The customer's gripper bolts to this part, the last link of a robot. It turns ±360°, carries 10 kg and passes a peak torque of 23 N m. Grease lies behind it and coolant may splash its front.

Datum is the tool face; depths run inward. The face must follow ISO 9409-1-40-4-M6. The fixed seal ring's front is at 16 mm, with a lip seal for a 30 mm shaft from 16 to 20 mm. A crossed roller bearing, 25 × 41 × 8 mm, lies from 20.5 to 28.5 mm. Behind it a washer, 29 mm across, is drawn up by six M4 screws on a 17 mm circle. It must clamp the bearing's inner ring and stay flat, because the reducer's thin cup is seated on it.

The cup has an 11 mm centring bore and holes for two 3 mm pins on an 18.5 mm circle; the pins are pressed into this part. A clamp behind the cup, held by the same six screws, has an 11 mm spigot that passes through cup and washer and reaches 4 mm into this part. A zero mark on the seal ring sits at 225°. Output is 600 robots a year.

Threads that see many tool changes, a seal's running track and a bearing journal all ask for steel, so I turn it from tempered 42CrMo4 and blacken it. The seal track is induction-hardened to at least 45 HRC before it is blackened, and plunge-ground last, to Ra 0.2 to 0.8 µm: turning marks would pump grease past the lip.

From the front there are a 50 mm rim 6.5 mm long, a 55 mm disc, the 30 mm seal track and the 25 mm journal. The disc stops 1.5 mm short of the seal ring. The face has a 25 mm recess 6 mm deep, four M6 threads on 40 mm and a 6 mm dowel hole. All holes are blind, so neither grease nor coolant can pass through the part. Round it, the seal's single lip holds the grease in, but isn't made to keep splashed coolant out. Before the robot works near coolant, that seal must be changed for one of the same size with a second lip that faces outward; the track is long enough for both.

The journal's end decides whether the bearing is clamped. If it were longer than the bearing, the ring would be loose; if much shorter, the washer would dish and tilt the cup. It is therefore ground 0.02 mm shorter than its own measured bearing, and the two stay paired.

The inner end has the 11 mm pilot bore, six M4 threads and two pin holes. A notch in the disc marks zero.

CAD program (FreeCAD, mm):

```python
"""Tool flange. The origin is the wrist's centre and z runs out toward the tool: the tool face lies at z = 106, so a depth from that face is 106 - z."""

import math
import FreeCAD as App
import Part
from FreeCAD import Vector

WRIST_LENGTH = 106
PITCH = {4: 0.7, 6: 1}
CENTRE = ((0, 0),)


def polar(radius, degrees):
    return radius * math.cos(math.radians(degrees)), radius * math.sin(math.radians(degrees))


def ring(circle, count, start=0):
    return tuple(polar(circle / 2, start + 360 * k / count) for k in range(count))


def slot(start, end, d, inner, outer, degrees):
    """A radial slot between two radii, at that angle about z."""
    r = d / 2
    outline = Part.Wire([
        Part.makeLine(Vector(inner, -r, start), Vector(outer, -r, start)),
        Part.Arc(Vector(outer, -r, start), Vector(outer + r, 0, start), Vector(outer, r, start)).toShape(),
        Part.makeLine(Vector(outer, r, start), Vector(inner, r, start)),
        Part.Arc(Vector(inner, r, start), Vector(inner - r, 0, start), Vector(inner, -r, start)).toShape(),
    ])
    body = Part.Face(outline).extrude(Vector(0, 0, end - start))
    return body.rotated(Vector(0, 0, 0), Vector(0, 0, 1), degrees)


def spun(profile):
    """A body of revolution about z, through points (radius, z)."""
    points = [Vector(r, 0, z) for r, z in profile]
    return Part.Face(Part.makePolygon(points + points[:1])).revolve(Vector(0, 0, 0), Vector(0, 0, 1), 360)


LEAD_IN = 0.5


def removed(kind, d, mouth, floor, spots=CENTRE):
    """What one feature takes away."""
    r, depth = d / 2, abs(mouth - floor)
    wall = [(r, 0), (r, depth)]
    if kind == "seat":
        wall = [(r + LEAD_IN, 0), (r, LEAD_IN), (r, depth)]
    if kind == "pin":
        wall += [(r - 0.1, depth), (r - 0.1, depth + 1)]
    if kind == "tap":
        wall += [(r - PITCH[d] / 2, depth), (r - PITCH[d] / 2, depth + 2 * PITCH[d])]
    way = 1 if floor > mouth else -1
    profile = [(0, 0), *wall, (0, wall[-1][1])]
    tool = spun([(x, mouth + way * z) for x, z in profile])
    return [tool.translated(Vector(x, y, 0)) for x, y in spots]


# strain wave component set
CUP_14_DEPTH = 18.5
CUP_14_BORE = 11
CUP_14_SCREW = 4
CUP_14_BOSS_BOLTS = ring(17, 6)
CUP_14_DOWELS = ring(18.5, 2, 90)

J6_SEAT = 56
J6_BOSS = J6_SEAT + CUP_14_DEPTH
J6_ROLLERS, J6_ROLLERS_END = J6_BOSS + 3, J6_BOSS + 11  # both rings are clamped: the seal ring and the flange's journal stop short
SEAL_RING_END = J6_ROLLERS_END + 4.5
TOOL_RIM = 6.5
J6_MARK = 225
DOWEL = 3
J6_PIN_DEPTH = 6.5
JOURNAL_GAP = 0.02  # the journal is ground so much shorter than its own bearing is wide: the washer clamps the ring, and lies flat under the flexspline
JOURNAL_END = J6_ROLLERS + JOURNAL_GAP
EDGE = 0.5

# Points (radius, z) along the outside, with the outer corners chamfered
shoulder = SEAL_RING_END + 1.5
rim = WRIST_LENGTH - TOOL_RIM
part = spun([
    (0, JOURNAL_END),
    (12.5 - EDGE, JOURNAL_END), (12.5, JOURNAL_END + EDGE), (12.5, J6_ROLLERS_END),
    (15 - EDGE, J6_ROLLERS_END), (15, J6_ROLLERS_END + EDGE), (15, shoulder),
    (27.5 - EDGE, shoulder), (27.5, shoulder + EDGE), (27.5, rim - EDGE), (27.5 - EDGE, rim),
    (25, rim), (25, WRIST_LENGTH - EDGE), (25 - EDGE, WRIST_LENGTH),
    (0, WRIST_LENGTH),
])

cuts = [
    # tool pilot
    *removed("seat", 25, WRIST_LENGTH, WRIST_LENGTH - 6),
    # flexspline pilot
    *removed("pin", CUP_14_BORE, JOURNAL_END, J6_ROLLERS + 5),
    # tool screws
    *removed("tap", 6, WRIST_LENGTH, WRIST_LENGTH - 9, ring(40, 4, 45)),
    # tool dowel
    *removed("pin", 6, WRIST_LENGTH, WRIST_LENGTH - 7, ((0, -20),)),
    # flexspline screws
    *removed("tap", CUP_14_SCREW, JOURNAL_END, J6_ROLLERS + 9, CUP_14_BOSS_BOLTS),
    # flexspline dowels
    *removed("pin", DOWEL, JOURNAL_END, J6_ROLLERS + J6_PIN_DEPTH, CUP_14_DOWELS),
    # J6 zero mark
    slot(shoulder, SEAL_RING_END + 5, 2, 27, 30, J6_MARK),
]

result = part.cut(cuts)
Part.show(result)
```
